Thirty of these go into each crossed roller bearing, one in every gap between rollers, so we need 90,000 a year. They keep the rollers from rubbing on each other and from tipping.

The rollers are 5 mm in diameter and 4.8 mm long. Their centres lie on a 62 mm circle, 6.48 mm apart, and each stands at a right angle to the next. Because the circle curves, each roller also lies a few degrees askew to the line between centres. The tracks around them form a square tunnel, 5 mm across its flats, in which the spacer travels too.

Round the whole track 1 to 2 mm of free play should remain; parts may be sorted for that. The bearing is greased, turns at up to 56 r/min and reaches 70 °C. The spacer carries only the push of its neighbours.

At 90,000 a year and with hardly any load, this is a moulding. Acetal slides well on steel in grease and stands 70 °C.

The body is a plug, 4.6 mm in diameter and 2.9 mm long, loose in the 5 mm tunnel. Each end has a saddle for one roller, the two at right angles as the rollers are. The saddles have a radius of 2.6 mm, 0.1 mm more than the roller's, and are crowned along it, so that a roller lying askew doesn't ride on the saddle's ends.

The web between them is 1.37 mm, against 1.48 mm between rollers on the line of centres. The askew rollers use up part of the difference. Sorting by web sets the play that is left.

The mould parts across the middle, and each half forms one saddle, with no slides. The saddles are turned 45° from the gate, so that its scar faces a corner of the tunnel and touches nothing.

CAD program (build123d, mm):

```python
"""Roller spacer. A plug with a saddle in each end, at right angles, for two crossed rollers."""

from build123d import *

ROLLER_D = 5
SPACER_D, SPACER_L, SPACER_WEB = 4.6, 2.9, 1.37  # sorted by web, to leave 1 to 2 mm of play round the whole track
SPACER_SADDLE_R, SPACER_CROWN_R = ROLLER_D / 2 + 0.1, 12  # crowned along the roller, as neighbours stand askew
SADDLE_ANGLE = 45  # from the moulding gate, whose scar thus looks into a corner of the track, where nothing rubs

behind = SPACER_CROWN_R - SPACER_SADDLE_R - SPACER_WEB / 2
with BuildPart() as spacer:
    Cylinder(SPACER_D / 2, SPACER_L)
    with Locations(Rot(0, 0, SADDLE_ANGLE)), Locations(Location((0, 0, -behind), (90, 0, 0)), Location((0, 0, behind), (0, 90, 90))):
        Torus(SPACER_CROWN_R, SPACER_SADDLE_R, mode=Mode.SUBTRACT)

result = spacer.part
```
